Design the fixed axle for a small robot's free track wheel. It is fitted from outside and held by a nut inside the hull.

- Wheel hub: nylon, 5.0 mm bore, 12.8 mm long. It must spin freely while the nut is fully tight.
- Side wall: 1.6 mm laminate with a 3.2 mm hole. An M3 washer, 0.5 mm thick, lies on each face. The M3 locking nut is 4 mm high.
- The track's middle lies 9.3 mm from the hub's inner end. It pulls with up to 18 N when someone holds the track.
- Outside, the axle may stand no more than 3.8 mm beyond the hub, so that it stays within the track's edge. A tool reaches it only through a recess 23 mm wide.
- Indoor use, no lubrication; two a year.

A tight nut and a free wheel call for a shoulder. It is 13.2 mm long, 0.4 mm more than the hub, and 4.85 mm in diameter for 0.15 mm of play in the bore. The nut clamps the shoulder against the wall's washer and never touches the wheel.

Turning from 8 mm stainless 303 bar suits two pieces, and the steel needs no plating. The weakest section is the 2.3 mm relief between shoulder and thread. The track pulls 10.6 mm from its far end, so the stress is 18 × 10.6 / 1.19 mm³ = 160 MPa, below the steel's yield of roughly 240 MPa.

Washers, wall and nut take 6.6 mm, and the M3 end is 8 mm long, so the nut's locking ring is fully engaged. The head is 6 mm wide, to hold the hub, and 3.2 mm high. With the end play taken up it stays 0.2 mm inside the limit. A 3 mm hexagon socket lets a key reach it straight through the recess.

The part in FreeCAD (millimetres):

```python
"""Idler bolt. Shoulder bolt, M3, 3 mm key; origin under the head."""

import math
import FreeCAD as App
import Part
from FreeCAD import Vector

TRACK_Y = 50.2
WEB_OUT, WEB_IN = 3.5, 1.5
IDLER_BORE = 5
IDLER_PLAY, END_PLAY = 0.15, 0.4
LEAD_IN, EDGE_BREAK = 0.3, 0.15
HORN_FACE = 13.1
LAMINATE = 1.6
WALL_Y = TRACK_Y + WEB_IN - HORN_FACE  # inner face of a side wall
WASHER_T = 0.5
BOLT_HEAD_D, BOLT_HEAD_H, BOLT_KEY, BOLT_KEY_DEPTH = 6, 3.2, 3, 2
BOLT_PILOT_D, BOLT_PILOT_DEPTH = 3.1, 2.4
BOLT_D = IDLER_BORE - IDLER_PLAY
BOLT_SEAT_Y = TRACK_Y + WEB_OUT + END_PLAY / 2
SHOULDER_L = BOLT_SEAT_Y - (WALL_Y + LAMINATE + WASHER_T)
THREAD_D = 3
THREAD_L = 8
RELIEF_D = 2.3
RELIEF_W = 1.1

head, shoulder, thread, tip = BOLT_HEAD_D / 2, BOLT_D / 2, THREAD_D / 2, -SHOULDER_L - THREAD_L
floor = BOLT_HEAD_H - BOLT_PILOT_DEPTH
profile = [Vector(x, 0, z) for x, z in (
    (0, tip), (thread - 0.4, tip), (thread, tip + 0.4), (thread, -SHOULDER_L - RELIEF_W),
    (RELIEF_D / 2, -SHOULDER_L - RELIEF_W), (RELIEF_D / 2, -SHOULDER_L),
    (shoulder - EDGE_BREAK, -SHOULDER_L), (shoulder, EDGE_BREAK - SHOULDER_L), (shoulder, 0),
    (head, 0), (head, BOLT_HEAD_H - LEAD_IN), (head - LEAD_IN, BOLT_HEAD_H),
    (BOLT_PILOT_D / 2, BOLT_HEAD_H), (BOLT_PILOT_D / 2, floor),
    (0, floor - BOLT_PILOT_D / 2 / math.tan(math.radians(70))),
)]
bolt = Part.Face(Part.makePolygon(profile + profile[:1])).revolve(Vector(0, 0, 0), Vector(0, 0, 1), 360)

corner = BOLT_KEY / 2 / math.cos(math.radians(30))
hexagon = [Vector(corner * math.cos(math.radians(a)), corner * math.sin(math.radians(a)), BOLT_HEAD_H)
           for a in range(0, 360, 60)]
key = Part.Face(Part.makePolygon(hexagon + hexagon[:1])).extrude(Vector(0, 0, -BOLT_KEY_DEPTH))

result = bolt.cut(key)
Part.show(result)
```
